Three copper bars bring two 120 V lines and neutral into a power module, and each must be held off an earthed steel tray while its 63 A lug is screwed down and its push-on terminals are pressed home toward the tray. Every bar is 31.5 x 17 mm, has three upright tabs at 10.5 mm pitch along each long side, grows to 22.2 mm wide over its insulated terminals, which start 8.5 mm above its underside, and is clamped by a central M6 screw that reaches 7 mm below it. From the middle of the block's seat, M4 studs, with weld beads 5 mm across at the foot, stand at (-10.5, ±42.5), carrying 7 mm hexagon pillars; bare live metal needs 5 mm of air to other poles and to earthed metal, the part must be self-extinguishing, and 3,000 are made a year.

Glass-filled PBT in a V0 grade insulates and stays stiff under the screws. One two-plate mould makes the block with its three cells and both ears.

The bars lie 23.5 mm apart, so neighbouring terminals clear by 1.3 mm and bare copper by 6.5 mm. The end bars are also about 6.5 mm from the pillars.

Each cell is 31.9 mm long, just over the bar, so its ends stop the bar turning as the screw is tightened. Its walls rise 7 mm above the bar's seat, below the terminals.

A screw cut into plastic would loosen under a hot joint. Each 14 mm boss therefore has an 8 mm hole for a brass insert, with a recess for its head, so metal takes the clamp. The boss is 11 mm high: a 9 mm hole over a 2 mm insulating floor.

Ribs beneath the outer tabs carry the push of the terminals. The ears are 3 mm thick, with 5.5 mm holes for the studs.

The model, in FreeCAD:

```python
"""Terminal block."""

import math

import FreeCAD as App
import Part
from FreeCAD import Vector

draft, root_r = 1, 0.4  # of the mouldings
bus_comb = (3, 10.5)
cell_pitch = 23.5
block_h = 18
block_wall = 1.6
block_floor = 2
boss_d = 14
boss_h = 11
insert_d = 8
insert_head_d = 9.5
insert_head_t = 1.3
ear_u = -10.5
ear_v = 42.5
ear_w = 13
ear_t = 3
ear_hole = 5.5


def comb_length(tabs, pitch):
    return tabs * pitch


def rounded_rect(length, width, r, z, inset=0):
    x, y = length / 2 - r, width / 2 - r
    arcs = [
        Part.makeCircle(r - inset, Vector(cx, cy, z), Vector(0, 0, 1), a, a + 90)
        for cx, cy, a in ((x, y, 0), (-x, y, 90), (-x, -y, 180), (x, -y, 270))
    ]
    edges = []
    for i, arc in enumerate(arcs):
        following = arcs[(i + 1) % 4]
        edges += [arc, Part.makeLine(arc.Vertexes[-1].Point, following.Vertexes[0].Point)]
    return Part.Wire(edges)


def rect(length, width, z, inset=0):
    x, y = length / 2 - inset, width / 2 - inset
    return Part.makePolygon(
        [Vector(x, y, z), Vector(-x, y, z), Vector(-x, -y, z), Vector(x, -y, z), Vector(x, y, z)]
    )


cell_l, rim = comb_length(*bus_comb) + 0.4, block_wall + 0.2
slope = math.tan(math.radians(draft))
half_slope = math.tan(math.radians(draft / 2))

block_l = cell_l + 2 * rim
block_w = 3 * cell_pitch - block_wall + 2 * rim
block = Part.makeLoft(
    [
        rounded_rect(block_l, block_w, 2, 0),
        rounded_rect(block_l, block_w, 2, block_h, block_h * half_slope),
    ],
    True,
    True,
)

# cells for L1, N and L2
cell_w = cell_pitch - block_wall
cell = Part.makeLoft(
    [
        rounded_rect(cell_l, cell_w, block_wall / 2, block_floor),
        rounded_rect(
            cell_l, cell_w, block_wall / 2, block_floor + block_h, -block_h * half_slope
        ),
    ],
    True,
    True,
)
rows = (-cell_pitch, 0, cell_pitch)
for v in rows:
    block = block.cut(cell.translated(Vector(0, v, 0)))
floor_edges = [
    e for e in block.Edges if all(abs(p.Z - block_floor) < 1e-5 for p in e.Vertexes)
]
block = block.makeFillet(root_r, floor_edges)

# a boss under each bar, and ribs under its tabs
rib_h = boss_h - block_floor
bosses = [
    Part.makeCone(boss_d / 2, boss_d / 2 - rib_h * slope, rib_h, Vector(0, v, block_floor))
    for v in rows
]
long_rib = Part.makeLoft(
    [
        rect(cell_l + block_wall, block_wall, block_floor),
        rect(cell_l + block_wall, block_wall, boss_h, rib_h * slope),
    ],
    True,
    True,
)
long_ribs = [long_rib.translated(Vector(0, v, 0)) for v in rows]
cross_rib = Part.makeLoft(
    [
        rect(block_wall, 3 * cell_pitch, block_floor),
        rect(block_wall, 3 * cell_pitch, boss_h, rib_h * slope),
    ],
    True,
    True,
)
cross_ribs = [cross_rib.translated(Vector(u, 0, 0)) for u in (-bus_comb[1], bus_comb[1])]
for group in (bosses, long_ribs, cross_ribs):
    block = block.multiFuse(group).removeSplitter()

insert_heads = [
    Part.makeCylinder(insert_head_d / 2, insert_head_t, Vector(0, v, boss_h - insert_head_t))
    for v in rows
]
inserts = [
    Part.makeCone(
        insert_d / 2 - rib_h * half_slope, insert_d / 2, rib_h, Vector(0, v, block_floor)
    )
    for v in rows
]
for hollow in insert_heads + inserts:
    block = block.cut(hollow)

# ears
ear_root = 3 * cell_pitch / 2
ear_l = ear_v - ear_root
ears = [
    Part.makeBox(ear_w, ear_l, ear_t, Vector(ear_u - ear_w / 2, ear_root, 0)),
    Part.makeBox(ear_w, ear_l, ear_t, Vector(ear_u - ear_w / 2, -ear_v, 0)),
]
ear_holes = []
for v in (ear_v, -ear_v):
    ears.append(Part.makeCylinder(ear_w / 2, ear_t, Vector(ear_u, v, 0)))
    ear_holes.append(Part.makeCylinder(ear_hole / 2, ear_t, Vector(ear_u, v, 0)))
block = block.multiFuse(ears).removeSplitter()
for hole in ear_holes:
    block = block.cut(hole)

result = block.removeSplitter()
Part.show(result)
```
